Closes a robot vacuum's side-brush gearbox and guides its output spindle; two per robot, 200,000 a year. Millimetres: x from the motor's axis along the gear train, depth outward (down) from the case's rim.
- Case: outside 28.6 and inside 24.6 wide with round ends, centres at x 0 and 40.5. Sockets 2.42 across, 4.5 deep, at (20.25, ±12.2). Bosses round the sockets and the chassis screws, 4.6 across at the rim, stand into the inside.
- Gear pins, 2 across, at x 13.5 and 27, end at depth 0.6. Their gears end 4.8 and 1.3 inside the rim.
- Output gear at x 40.5: face 1.8 inside the rim; spindle 7 across, tapering 0.6°. A felt seal sits at depth 10.4.
- Chassis: posts at depth 2, 2.2 screws at (-12.2, 0) and (33.25, ±12.2); holes 11.1 across round the spindle and 3.2 across at (4, 0).
- Stall torque 0.15 N m at the 42-tooth, module 0.5 output gear; 130 rpm in use.
- The gearbox must hold together before it is mounted.

At 130 rpm the spindle needs no separate bush, so cover and bearing are one nylon moulding. The bearing is 12 mm long, from just under the output gear to the felt. A stall puts 0.15 N m / 10.5 mm = 14 N on the gear, and 14 / (7 x 12) is under 0.2 MPa on average. The bore tapers 0.6° like the spindle, so it leaves the mould and still keeps 0.2 mm of play all along.

The plate is 2 mm thick and fills the height between rim and posts. Inside, a low spigot centres it in the case, and two bosses hold the free ends of the gear pins, which would otherwise lean under load.

Two pegs, 2.5 mm across and 4 mm long, press into the case's sockets and keep the gearbox shut on the bench. Three plain holes let the chassis screws through. The bearing's 11 mm outside and a 3 mm dowel place the whole gearbox on the chassis.

The model, in OpenSCAD:

```openscad
// Brush cover. z runs outward (down) from the motor's face; the case's rim, depth 0, is at z = 14.4.

$fn = 96;
eps = 0.01;

SIDES = [1, -1];  // the two sides of the gear train, +y and -y
DRAFT = 1;
FINE_DRAFT = 0.6;
THIN = 2;
CLEAR = 2.4;
BOSS = 5;
PIN = 2;  // ISO 2338 pins of the gears
LEAD_IN = 0.3;
PINION = [0.5, 12, 0.3];
WHEEL = [0.5, 42, -0.3];
FACE = 3;
PINION_FACE = 4;
GEAR_Z = 2.6;
GEAR_STEP = 3.5;
STAGE = PINION[0] * (PINION[1] + WHEEL[1]) / 2;
BRUSH_TRAIN = 3 * STAGE;
CASE_R = 14.3;
BRUSH_DEEP = 14.4;
CASE_SCREW_R = 12.2;
BRUSH_PIN = 14;
PIN_Z = 1;
BRUSH_SEAT = 21.2;
BRUSH_MOTOR_Z = BRUSH_SEAT + THIN + BRUSH_DEEP;
COVER_PEGS = [for (s = SIDES) [1.5 * STAGE, s * CASE_SCREW_R]];
COVER_PEG = [2.5, 4];  // pressed into the case
DOWEL_AT = [4, 0];  // with the spindle's boss it places the gearbox on the chassis
DOWEL_D = 3;
SPINDLE_D = 7;
BEARING_Z = 12.8;

CASE_SCREWS = [
    [-CASE_SCREW_R, 0],
    for (s = SIDES) [BRUSH_TRAIN - STAGE / 2 - 0.5, s * CASE_SCREW_R]
];
CLUSTER_TOPS = [for (k = [0 : 1]) GEAR_Z + k * GEAR_STEP + FACE + PINION_FACE];

end = BRUSH_MOTOR_Z - BEARING_Z;
top = GEAR_Z + 2 * GEAR_STEP + FACE + 0.2;
axis = [BRUSH_TRAIN, 0];

module at(points) {
    for (p = points) translate(p) children();
}

// A disc, laid at z0 and drawn to z1; it narrows on the way by the draft (widens, if that is negative).
// before and past lengthen it at either end, along the same slope.
module drawn(d, z0, z1, draft = 0, before = 0, past = 0) {
    long = abs(z1 - z0) + past;
    translate([0, 0, z0])
        mirror([0, 0, z1 < z0 ? 1 : 0])
            translate([0, 0, -before])
                cylinder(h = before + long,
                         r1 = d / 2 + before * tan(draft),
                         r2 = d / 2 - long * tan(draft));
}

// A chamfer at the mouth z of a bore that runs toward +z from there.
module lead_in(d, z) {
    drawn(d + 2 * LEAD_IN, z, z + LEAD_IN + 0.1, 45, before = eps);
}

module case_plan(grow = 0) {
    hull() at([[0, 0], axis]) circle(r = CASE_R + grow);
}

module plate() {
    translate([0, 0, BRUSH_DEEP])
        linear_extrude(THIN) {
            case_plan();
            at(concat(CASE_SCREWS, COVER_PEGS)) circle(d = BOSS);
        }
}

module spigot() {
    translate([0, 0, BRUSH_DEEP - 1])
        linear_extrude(1 + eps)
            difference() {
                case_plan(-THIN - 0.15);
                case_plan(-THIN - 1.15);
                at(concat(CASE_SCREWS, COVER_PEGS)) circle(d = BOSS + 1);
            }
}

difference() {
    union() {
        plate();
        spigot();

        // pin bosses
        for (k = [0 : 1])
            translate([(k + 1) * STAGE, 0, 0])
                drawn(4.2, CLUSTER_TOPS[k] + 0.2, BRUSH_DEEP, -FINE_DRAFT, past = eps);

        at(COVER_PEGS)
            drawn(COVER_PEG[0], BRUSH_DEEP, BRUSH_DEEP - COVER_PEG[1], before = eps);

        translate(DOWEL_AT)
            drawn(DOWEL_D, BRUSH_DEEP + THIN, BRUSH_DEEP + THIN + 3, DRAFT, before = eps);

        // spindle's boss
        translate(axis) {
            drawn(SPINDLE_D + 4, BRUSH_DEEP, end, FINE_DRAFT);
            drawn(SPINDLE_D + 4, BRUSH_DEEP, top, FINE_DRAFT, before = eps);
        }
    }

    // pins
    for (k = [0 : 1])
        translate([(k + 1) * STAGE, 0, 0]) {
            drawn(PIN + 0.05, PIN_Z + BRUSH_PIN + 0.3, CLUSTER_TOPS[k], -FINE_DRAFT);
            lead_in(PIN + 0.15, CLUSTER_TOPS[k] + 0.2);
        }

    // screw holes
    at(CASE_SCREWS)
        drawn(CLEAR, BRUSH_DEEP, BRUSH_DEEP + THIN, before = eps, past = eps);

    // spindle
    translate(axis) {
        drawn(SPINDLE_D + 0.2, top, end, FINE_DRAFT, before = eps, past = eps);
        lead_in(SPINDLE_D + 0.2, top);
    }
}
```
